A hinged lid clamps an optical fibre by its coating in a holder; the user flips it with a fingertip many times a day. Three holders in each of 8,000 splicers make 24,000 lids a year.

Origin: the axis of the hinge pin, 2 mm across; the lid extends forward.
- The pin is held between two ears 17.6 mm apart.
- The fibre lies 6.2 mm in front of the axis and 2.1 mm below it.
- A rubber pad, 16 × 4.4 mm, is fixed under the lid above the fibre. Its upper face lies 1.1 mm above the axis.
- A bar magnet in the holder, 15 × 4 mm, centred 11.8 mm in front of the axis with its top 2.3 mm below it, draws the lid shut. The two must not touch, or the pad wouldn't press.
- The lid opens by 107.5°.

The magnet has to pull on the lid itself, so I make it of stainless 430, which is magnetic and needs no plating. Strip 0.76 mm thick, blanked and folded, gives hinge, pad seat and finger lip in one piece.

At the rear the strip curls 270° round the pin with an inside diameter of 2.2 mm. From there it runs flat for 8.4 mm, which is the pad's seat. It then steps down by 2.9 mm through two 70° bends and runs flat again over the magnet, ending 0.5 mm above it. That gap leaves the whole pull to the pad. The magnet sits 11.8 mm from the pin and the fibre 6.2 mm, so the pad presses with about 1.9 times the magnet's force.

The front edge turns up 35° as a lip for the fingertip. The lid is 17 mm wide, with 0.3 mm of play at each ear.

CAD program (FreeCAD, mm):

```python
"""Holder lid. About its pin."""

import math
import FreeCAD as App
import Part
from FreeCAD import Vector

RIGHT = Vector(1, 0, 0)
LEFT = Vector(-1, 0, 0)
BACK = Vector(0, 1, 0)
FRONT = Vector(0, -1, 0)
UP = Vector(0, 0, 1)
FLAP_T = 0.76
FLAP_LEGS, FLAP_BENDS, FLAP_R = (8.4, 1.4, 6, 2.5), (-70, 70, 35), 0.8  # the lid shuts 0.5 over its magnet


def bent(plane, width, t, legs, bends, r):
    """Sheet that starts along the plane's x with its underside on it, and folds toward y by each of bends."""
    corners = [
        Vector(0, 0, -width / 2),
        Vector(0, t, -width / 2),
        Vector(0, t, width / 2),
        Vector(0, 0, width / 2),
    ]
    section = Part.Face(Part.makePolygon(corners + corners[:1]))
    sheet = []
    for leg, angle in zip(legs, (*bends, 0)):
        if leg:
            flat = section.extrude(Vector(leg, 0, 0))
            flat.Placement = plane
            sheet.append(flat)
        plane = plane * App.Placement(Vector(leg, 0, 0), App.Rotation())
        if angle:
            centre = Vector(0, t + r if angle > 0 else -r, 0)
            fold = section.revolve(centre, Vector(0, 0, math.copysign(1, angle)), abs(angle))
            fold.Placement = plane
            sheet.append(fold)
            plane = plane * App.Placement(Vector(0, 0, 0), App.Rotation(Vector(0, 0, 1), angle), centre)
    return sheet


FLAP_WIDE, FLAP_CURL = 17, 1.1

flap_plane = App.Placement(Vector(0, 0, FLAP_CURL), App.Rotation(FRONT, UP, LEFT, "ZXY"))
curl_plane = App.Placement(Vector(0, 0, FLAP_CURL), App.Rotation(BACK, UP, RIGHT, "ZXY"))
flap = bent(flap_plane, FLAP_WIDE, FLAP_T, FLAP_LEGS, FLAP_BENDS, FLAP_R)
curl = bent(curl_plane, FLAP_WIDE, FLAP_T, (0, 0), (-270,), FLAP_CURL)
lid = flap[0].multiFuse(flap[1:] + curl).removeSplitter()

result = lid
Part.show(result)
```
